Two straight guides carry the travelling bridge of a countertop drawing machine, one through each leg. Design the guide.

It lies level between two upright steel flanges, 1.5 mm thick, whose inner faces are 333 mm apart. Each flange has a 4.1 mm hole on the guide's axis, and can be reached only from outside. Two ball bushes for an 8 mm h6 shaft run along it. They are slid on over one end before the guide is fitted, and their seals must survive that. At worst one guide carries 12 N, downward, anywhere along its length. It may sag by 0.3 mm at most. Flour dust and some moisture get in. Speed is 160 mm/s, all day. We build 2,000 machines a year, so 4,000 guides.

Ball bushes need a hard, ground track, so this is a length of hardened 8 mm h6 shaft, bought ground and finished at its ends on a lathe. The diameter comes from the bushes; what has to be checked is the sag. With 12 N at mid-span it is 12 × 333³ / (48 × 210,000 × 201) = 0.22 mm, inside the 0.3 allowed.

The length is 333 mm, so the ends butt against both flanges and the shaft also spaces them. Since only the outside is reachable, each end has an M4 thread on its axis, 11 mm deep in a hole drilled 14 mm. An M4 x 10 screw through the 1.5 mm flange enters by 8.5 mm and doesn't bottom. A 0.5 mm chamfer at both ends leads the shaft into the bushes past their seals. Plain shaft steel can rust, so it wants a film of oil.

The model, in CadQuery:

```python
"""Y rod: the bridge's guide, which lies level in the machine. Here it stands upright along z, with the origin at its middle."""

import cadquery as cq

PITCH = {2: 0.4, 2.5: 0.45, 3: 0.5, 4: 0.7, 8: 1.25}  # metric coarse threads
CHASSIS_T = 1.5
CHASSIS_L = 330
ROD_D = 8
ROD_TAP, ROD_DRILLED, ROD_CHAMFER = 11, 14, 0.5  # M4 in each end
Y_ROD_L = CHASSIS_L + 2 * CHASSIS_T


def tapped(body, end, d, depth, drilled):
    """A blind thread at its major diameter, and the core hole beyond it."""
    return body.faces(end).workplane().cboreHole(d - PITCH[d], d, depth, drilled)


length = Y_ROD_L

rod = cq.Workplane("XY").cylinder(length, ROD_D / 2).edges("%CIRCLE").chamfer(ROD_CHAMFER)
for end in ("<Z", ">Z"):
    rod = tapped(rod, end, 4, ROD_TAP, ROD_DRILLED)

result = rod
```
